The two side arms of our spraying drone stand on fixed tubes, and this part anchors one such tube in the hub. Distances run outward from the hub's axis along the arm.

The hub's plates have inner faces 54 mm apart, with the tube's axis midway. M4 screws come through each plate at 190 and 221 mm out, 20 mm to each side of the arm, and reach 6.5 mm in. The tube is 32 mm outside and starts at 176.5 mm. It must neither turn nor slide. Wall panels end 24.5 mm from the arm's centreline on both sides.

The rotor pushes up with 95 N at 1,050 mm. Mist that gets in must drain through a 6 mm hole in the lower plate, 205.5 mm out. Every gram flies, so keep it light. 120 a year.

The load is a bending moment, so the tube needs two supports well apart, and little between them. I mill a box of 44 × 48 × 54 mm from 6061-T6 with a 5 mm bulkhead at each end.

The bulkheads' middles are 39 mm apart, so the outer one takes 95 × 864 / 39 = 2.1 kN. Over 5 × 32 mm of bore that is 13 MPa.

The pocket between them is open at top and bottom, so water reaches the drain. Its side walls are 2 mm thick, with a window of 24 × 28 mm in each. Its 14 mm corner radii leave metal for four M4 threads in each face, 8 mm deep.

The bore is 32.1 mm, to leave a thin gap for adhesive. A 4.2 mm cross hole, 4 mm from the inner face, takes a bolt through the tube that locks it against turning and sliding.

The model, in CadQuery:

```python
"""Outrigger block. x runs outward along the arm, from a point 240 mm out from the hub's axis; z = 0 is the tube's axis."""

import cadquery as cq

PITCH = {3: 0.5, 4: 0.7, 5: 0.8, 6: 1}
LEAD_IN = 0.5
HUB_GAP = 54
TUBE_SEAT = 32.1
YOKE_W, YOKE_BACK, YOKE_FACE = 48, -56.5, -12.5
BULKHEAD, CAGE_WALL, CAGE_R = 5, 2, 14
CAGE_X, CAGE_L = (YOKE_BACK + YOKE_FACE) / 2, YOKE_FACE - YOKE_BACK
CAGE_SCREWS = (31, 40)
CAGE_THREAD = 8
CAGE_WINDOW = (24, 28, 6.5)
STUB_BOLT_X = YOKE_BACK + 4
STUB_HOLE = 4.2
QUADRANTS = [(1, 1), (-1, 1), (-1, -1), (1, -1)]


def grid(pitch, x=0, y=0):
    """The four corners of a rectangle about (x, y)."""
    return [(x + i * pitch[0] / 2, y + j * pitch[1] / 2) for i, j in QUADRANTS]


def turned(profile):
    """A body of revolution about z from (radius, z) corners."""
    return cq.Workplane("XZ").polyline(profile).close().revolve(360, (0, 0, 0), (0, 1, 0))


def tapped_hole(d, depth):
    """The room of a blind thread below z = 0, with the tap drill three pitches deeper."""
    core, floor = (d - PITCH[d]) / 2, -depth - 3 * PITCH[d]
    return turned([(0, 0), (d / 2, 0), (d / 2, -depth), (core, -depth), (core, floor), (0, floor - 0.6 * core)])


top = HUB_GAP / 2
window_l, window_h, window_r = CAGE_WINDOW

window = (
    cq.Workplane(origin=(CAGE_X, 0, 0))
    .box(window_l, YOKE_W, window_h)
    .edges("|Y")
    .fillet(window_r)
)
cage = (
    cq.Workplane(origin=(CAGE_X, 0, 0))
    .box(CAGE_L - 2 * BULKHEAD, YOKE_W - 2 * CAGE_WALL, HUB_GAP)
    .edges("|Z")
    .fillet(CAGE_R)
)

part = (
    cq.Workplane("XZ")
    .moveTo(CAGE_X, 0)
    .rect(CAGE_L, HUB_GAP)
    .moveTo(STUB_BOLT_X, 0)
    .circle(STUB_HOLE / 2)
    .extrude(YOKE_W / 2, both=True)
    .cut(window)
    .cut(cage)
    .faces("<X")
    .workplane(origin=(YOKE_BACK, 0, 0))
    .cskHole(TUBE_SEAT, TUBE_SEAT + 2 * LEAD_IN, 90)
)

for x, y in grid(CAGE_SCREWS, CAGE_X):
    screw = tapped_hole(4, CAGE_THREAD).translate((x, y, top))
    part = part.cut(screw).cut(screw.mirror("XY"))

result = part
```
